- Drives a robot's rubber track at about 1.4 m/s from a shaft that turns at 250 rpm. Torque is 14 N m, with peaks of 28.
- Belt: 108 mm wide, 26 mm pitch, cord 3.8 mm above its inner face. Lugs are 8 mm high, 11.5 mm thick at the root and 7 at the tip. Two edge rows are 11 mm wide; two middle rows are 7 mm wide with 7 mm between them.
- The belt must not walk off sideways.
- From the inboard end: a fixed housing of 54 mm diameter reaches 75 mm in. A hub with a 32 mm neck comes from outboard; its 60 mm flange seats at 96 mm and has six M5 holes on a 47 mm circle.
- Hub and cap must stay within the belt's width.
- Grit and water; 120 a year.

1.4 m/s at 250 rpm is 336 mm a turn, so 13 teeth. I make the rim 101.5 mm. At the cord that gives a pitch of 26.4 mm, 0.4 over the belt's, so the leaving lug carries and the entering one comes in free.

Acetal doesn't rust and runs quietly on rubber. The body is turned, and the tooth gaps are milled from both ends. They are 14 mm wide, flared 6° a side with rounded mouths, and 11 mm deep for the 8 mm lugs. At peak torque one row of lugs takes 28 / 0.0546 = 513 N. The milling stops short of the middle and leaves a 5 mm ring, which runs between the belt's middle lugs with 1 mm each side.

A 62 mm bore clears the housing. A 12 mm web meets the hub, and a 66 mm recess hides its flange. The six holes are 8 mm, for steel sleeves round the screws, so creep of the plastic can't loosen them.

The model, in build123d:

```python
"""Sprocket."""

import math
from build123d import *

TRACK_W = 108
GUIDE_W = 5
SPROCKET_D = 101.5
SPROCKET_TEETH = 13
GROOVE_W = 14
GROOVE_R = 46.5
GROOVE_FLARE = 6
GROOVE_ROUND = 2.5
GROOVE_L = (TRACK_W - GUIDE_W) / 2
DRIVE_HUB_D = 32
DRIVE_HUB_CIRCLE = 47
SPROCKET_BORE, SPROCKET_WEB, SPROCKET_RECESS, WEB_SLEEVE_D = 62, (84, 96), 66, 8


def polar(start, length, angle):
    return (start[0] + length * math.cos(math.radians(angle)), start[1] + length * math.sin(math.radians(angle)))


def ring(circle, count, start=0):
    """Points on a bolt circle of that diameter."""
    return [polar((0, 0), circle / 2, start + k * 360 / count) for k in range(count)]


def outline(corners, plane=Plane.XY):
    """A face through corners (u, v); a third number rounds the corner, or chamfers it if negative."""
    points = [Vector(c[0], c[1]) for c in corners]
    edges, ends = [], []
    for k, (corner, p) in enumerate(zip(corners, points)):
        size = corner[2] if len(corner) > 2 else 0
        a, b = (points[k - 1] - p).normalized(), (points[(k + 1) % len(points)] - p).normalized()
        half = math.radians(a.get_angle(b)) / 2
        back = size / math.tan(half) if size > 0 else -size
        ends.append((p + a * back, p + b * back, p + (a + b).normalized() * (size / math.sin(half) - size) if size > 0 else None))
    for k, (start, end, middle) in enumerate(ends):
        edges.append(Edge.make_line(ends[k - 1][1], start))
        if (end - start).length > 1e-6:
            edges.append(Edge.make_line(start, end) if middle is None else Edge.make_three_point_arc(start, middle, end))
    face = Face(Wire(edges))
    return plane * (face if face.normal_at().Z > 0 else -face)


def half_section(corners):
    """The section of a round piece, corners (radius, z), to revolve about Z."""
    return outline(corners, Plane.XZ)


def holes(points, d):
    """Through holes along Z."""
    with Locations(*points):
        Hole(d / 2)


def groove_side(inset=0):
    """One side of a tooth gap along +X, that far inside it: where the root ends, and where the rounded corner begins, peaks and meets the rim."""
    r, normal = SPROCKET_D / 2 - GROOVE_ROUND, 90 + GROOVE_FLARE
    rim = GROOVE_FLARE + math.degrees(math.asin((GROOVE_W / 2 + GROOVE_ROUND - GROOVE_R * math.sin(math.radians(GROOVE_FLARE))) / r))
    corner = polar((0, 0), r, rim)
    return [polar((GROOVE_R, 0), GROOVE_W / 2 - inset, normal), *[polar(corner, GROOVE_ROUND + inset, a) for a in (normal - 180, (normal - 180 + rim) / 2, rim)]]


r, (web, recess) = SPROCKET_D / 2, SPROCKET_WEB
hub = DRIVE_HUB_D / 2 + 0.05
root, *corner = groove_side()
with BuildPart() as sprocket:
    revolve(half_section([(SPROCKET_BORE / 2, 0, -1), (r, 0, -1), (r, TRACK_W, -1), (SPROCKET_RECESS / 2, TRACK_W, -1), (SPROCKET_RECESS / 2, recess),
                          (hub, recess, -0.5), (hub, web), (SPROCKET_BORE / 2, web)]), Axis.Z)
    with BuildSketch(mode=Mode.PRIVATE) as gap:
        with BuildLine():
            RadiusArc((GROOVE_R - GROOVE_W / 2, 0), root, GROOVE_W / 2)
            Line(root, corner[0])
            ThreePointArc(*corner)
            Polyline(corner[-1], (r + 2, corner[-1][1]), (r + 2, 0))
            mirror(about=Plane.XZ)
        make_face()
    with BuildSketch(Plane.XY, Plane.XY.offset(GROOVE_L + GUIDE_W)):
        with PolarLocations(0, SPROCKET_TEETH):
            add(gap.sketch)
    extrude(amount=GROOVE_L, mode=Mode.SUBTRACT)
    holes(ring(DRIVE_HUB_CIRCLE, 6, 30), WEB_SLEEVE_D)

result = sprocket.part
```
